When a forklift's mast is tilted back, its raised inner frame leans against the fixed outer one near the top. Two small pieces, one a side, must take that contact and let the inner frame slide past at 0.13 m/s. Each sits in a blind reamed hole, 10 mm across and 18 mm deep, in the edge of a 25 mm thick steel tie. The painted steel flange that slides by runs 11 mm from that edge. The push is at most about 1 kN on each, outdoors, with dust and rain. 400 a year; they wear and will be replaced.

Steel on steel would strip the paint and gall, so the plug is acetal, which slides without oil and isn't hurt by water. It is turned from rod in one piece.

The head must leave 0.3 mm to the flange: enough not to drag when the mast is upright, and little enough that the frame doesn't knock when it leans. A head made 10.7 mm long would do so only where the gap is truly 11 mm. It lies between two welded frames and can easily be 1 mm out, so such a plug may jam against the flange or leave over 1 mm of play. The head is therefore turned 12 mm long, which serves gaps up to 12.3 mm; each is then faced to 0.3 mm less than the narrowest gap measured on its own mast over the whole lift, and chamfered. The model below is the plug before facing. The inner frame must be in place for measuring, and out again before the plug is pressed in. The head is 18 mm across, inside the tie's 25 mm. Its edge is left square until the head is faced, and then gets a 1 mm chamfer so that it doesn't scrape. On the remaining 16 mm face, 1 kN presses with 5 MPa.

The shank is 10.06 mm, a press fit in the reamed hole, with a tapered tip to start it. It is 14 mm long, so it never bottoms in the 18 mm hole, and the head's shoulder sets the height. The shank alone is longer than the 11 mm gap, so the inner frame must be lifted out before a worn plug can be pulled and replaced.

The part in CadQuery (millimetres):

```python
"""Wear plug."""

import cadquery as cq

RAIL_Y = -310
INNER_RAIL = (140, 62, 18)
J_BAR = (80, 16)
INNER_BACK_Y = RAIL_Y + INNER_RAIL[0] / 2
WEAR_PLUG_Y = -213

head = WEAR_PLUG_Y - INNER_BACK_Y - J_BAR[1] + 1  # faced to 0.3 less than the measured gap, then chamfered by 1
plug = (
    cq.Workplane("XZ")
    .polyline([(0, -14), (4.5, -14), (5.03, -13), (5.03, 0), (9, 0), (9, head), (0, head)])
    .close()
    .revolve(360, (0, 0), (0, 1))
)

result = plug
```
